Design the bracket that carries the unsprung rear caster of a 10 kg warehouse robot above a hole in its chassis plate. The caster has an M8 stem 15 mm long, and its top face must bear 38 mm above the plate's upper side, on the axis of a 73 mm hole through which it swings. Four M4 studs rise from the plate, 11 mm ahead of and behind that axis and 54 mm to each side. With a 5 kg load set back in the tray and the robot pulling away, the caster pushes up with about 65 N. The deck is dry and indoors. We build 2,000 robots a year, with one bracket in each.

The caster has to hang over an open hole, so the load must be led to both sides of it. A strip of 2 mm steel DC01, 42 mm wide, is bent into a bridge with its underside 38 mm above the plate. The legs' inner faces stand 42 mm from the axis, beyond the hole's 36.5 mm radius, and the feet turn outward under the stud nuts.

The stem passes an 8.4 mm hole and leaves 13 mm above the sheet for a nut. The feet have 4.5 mm holes, which take up the tolerance of four bends.

As a simple beam between the legs the top sees 65 x 86 / 4 = 1,400 N mm. Across the stem's hole the section is 33.6 x 2² / 6 = 22.4 mm³, so the stress is 62 MPa. Laser cutting and bending need no tool of their own. Zinc protects the steel.

The part in build123d (millimetres):

```python
"""Caster bridge. Z counts from the floor; the plate's upper side lies at DECK, 11 mm above it."""

from build123d import *

SIDES = (-1, 1)
CLEAR = {3: 3.4, 4: 4.5, 5: 5.5, 6: 6.2, 8: 8.4}
SHEET = 2
BEND_R = 2


def grid(x, y, pitch_x, pitch_y):
    """Corners of a rectangle about x, y; two points if one pitch is nil."""
    return sorted({(x + i * pitch_x / 2, y + j * pitch_y / 2) for i in SIDES for j in SIDES})


GROUND = 8
CHASSIS_T = 3
DECK = GROUND + CHASSIS_T
CASTER_H = 49
STEM_D = 8
BRIDGE_W = 42
CASTER_LEG_Y, CASTER_FOOT_Y = 43, 63
CASTER_STUDS = grid(0, 0, 22, 108)
BUMP = 3.5
SPRING_SEAT = CASTER_H + 3
BUMPER_T = 3
GUIDE_L = 37
GUIDE_FLANGE_T = 6
GUIDE_FOOT = SPRING_SEAT + BUMPER_T + BUMP
GUIDE_TOP = GUIDE_FOOT + GUIDE_L
SPRING_TOP = GUIDE_TOP - GUIDE_FLANGE_T - SHEET
BRIDGE_PATH, FRONT_BRIDGE_PATH = ([(-CASTER_FOOT_Y, DECK + SHEET / 2), (-CASTER_LEG_Y, DECK + SHEET / 2), (-CASTER_LEG_Y, z + SHEET / 2),
                                   (CASTER_LEG_Y, z + SHEET / 2), (CASTER_LEG_Y, DECK + SHEET / 2), (CASTER_FOOT_Y, DECK + SHEET / 2)] for z in (CASTER_H, SPRING_TOP))


def rounded(corners):
    """A polygon of x, y, corner radius."""
    with BuildSketch() as outline:
        with BuildLine():
            Polyline([c[:2] for c in corners], close=True)
        make_face()
        for x, y, radius in corners:
            if radius:
                fillet(outline.vertices().sort_by_distance((x, y, 0))[0], radius)
    return outline.sketch


def bent_section(path, thickness=SHEET, radius=BEND_R):
    """The section of a sheet whose middle follows path through square bends."""
    ways = [(Vector(b) - Vector(a)).normalized() for a, b in zip(path, path[1:])]
    left, right = [], []
    for point, before, after in zip(path, [ways[0], *ways], [*ways, ways[-1]]):
        turn = round(before.cross(after).Z)
        across = (before + after if turn else before).rotate(Axis.Z, 90) * thickness / 2
        for row, side in ((left, 1), (right, -1)):
            corner = Vector(point) + across * side
            row.append((corner.X, corner.Y, 0 if not turn else radius if turn == side else radius + thickness))
    return rounded(right + left[::-1])


path = BRIDGE_PATH
bore = CLEAR[STEM_D]

with BuildPart() as hanger:
    with BuildSketch(Plane.YZ):
        add(bent_section(path))
    extrude(amount=BRIDGE_W / 2, both=True)
    Hole(bore / 2)
    with Locations(CASTER_STUDS):
        Hole(CLEAR[4] / 2)

result = hanger.part
```
